To charge, a robot backs at 0.1 m/s onto a dock whose three spring contacts press on copper strips at its tail. This part holds and insulates the strips.

Datum: the base plate's top face, midway between two M4 threads at x = ±25; y rear, z up, mm.
- Strips: 7 wide, 1.5 thick, centred at z = 7, 16 and 25, carrying 29.2 V and 12 A. They wrap round both ends of the part with a 2 mm inside bend, and are held there, with the cable lugs, by M3 screws at y = 0 that must stay tight.
- A skirt in front of them, its inside at y = 14, has a window 112 wide; no strip end may show in it.
- Room above: up to z = 35.
- The strips must not shift when the contacts slide on them.
- 150 a year, indoors.

Acetal insulates, machines cleanly and takes the light bump of docking. At this volume the block is milled from bar, 116 x 19 x 31 mm. The length puts the strips' bends outside the 112 mm window.

Three grooves, 7.4 mm high and 1 mm deep, run across the rear face at the contacts' heights. They keep the strips from moving up or down, while the copper stands 0.5 mm out of them for the dock to touch. A rib of 1.6 mm stays between neighbouring grooves. The rear corners have 3 mm chamfers, which clear the strips' bends.

Screws cut straight into plastic would loosen under a cable lug. Each end therefore has three blind holes, 4 mm in diameter and 9 mm deep, for brass M3 inserts that take the pressure. Two 4.5 mm holes run down through the block for the M4 screws into the base.

The model, in CadQuery:

```python
"""Charging block. Its origin lies on the base plate under the block's middle, 3 mm to the rear of the brief's datum."""

import math
import cadquery as cq

WALL = 3
SKIRT_Z = 25
DOCK_Z = 48
DOCK_PITCH = 9
BASE_Z = SKIRT_Z + WALL
BASE_T = 4
BASE_TOP = BASE_Z + BASE_T
CLEAR = {3: 3.4, 4: 4.5, 5: 5.5, 6: 6.6, 8: 9}
BLOCK, BLOCK_Y, BLOCK_SCREW_X, BLOCK_SCREW_Y = (116, 19, 31), 243, 25, 240
CONTACT_WIDTH = 7
CONTACT_GROOVE = 1
CONTACT_BEND = 2
CONTACT_SCREW_Y = 240
CONTACT_INSERT, CONTACT_HOLE = (4, 6), 9  # brass inserts carry the contact pressure


def pair(at, dx=0, dy=0):
    return [(at[0] - dx / 2, at[1] - dy / 2), (at[0] + dx / 2, at[1] + dy / 2)]


BLOCK_SCREWS = pair((0, BLOCK_SCREW_Y), dx=2 * BLOCK_SCREW_X)
DOCK_LEVELS = [DOCK_Z - DOCK_PITCH, DOCK_Z, DOCK_Z + DOCK_PITCH]


def turned(*profile):
    """A body of revolution about z, from (radius, z) corners."""
    return cq.Workplane("XZ").polyline(profile).close().revolve(360, (0, 0), (0, 1))


def drilled(d, depth):
    """A blind hole with the drill's point, from z = 0 downward."""
    return turned((0, 0), (d / 2, 0), (d / 2, -depth), (0, -depth - d / 2 / math.tan(math.radians(59))))


block = (
    cq.Workplane("XY")
    .box(*BLOCK, centered=(True, True, False))
    .edges("|Z and >Y")
    .chamfer(CONTACT_GROOVE + CONTACT_BEND)  # clears the strips' bends
    .faces(">Z")
    .workplane(origin=(0, 0, 0))
    .pushPoints([(x, y - BLOCK_Y) for x, y in BLOCK_SCREWS])
    .hole(CLEAR[4])
)

for z in DOCK_LEVELS:
    groove = cq.Workplane("XY").box(BLOCK[0], 2 * CONTACT_GROOVE, CONTACT_WIDTH + 0.4)
    block = block.cut(groove.translate((0, BLOCK[1] / 2, z - BASE_TOP)))
    for s in (-1, 1):
        block = block.cut(
            drilled(CONTACT_INSERT[0], CONTACT_HOLE)
            .rotate((0, 0, 0), (0, 1, 0), 90 * s)
            .translate((s * BLOCK[0] / 2, CONTACT_SCREW_Y - BLOCK_Y, z - BASE_TOP))
        )

result = block
```
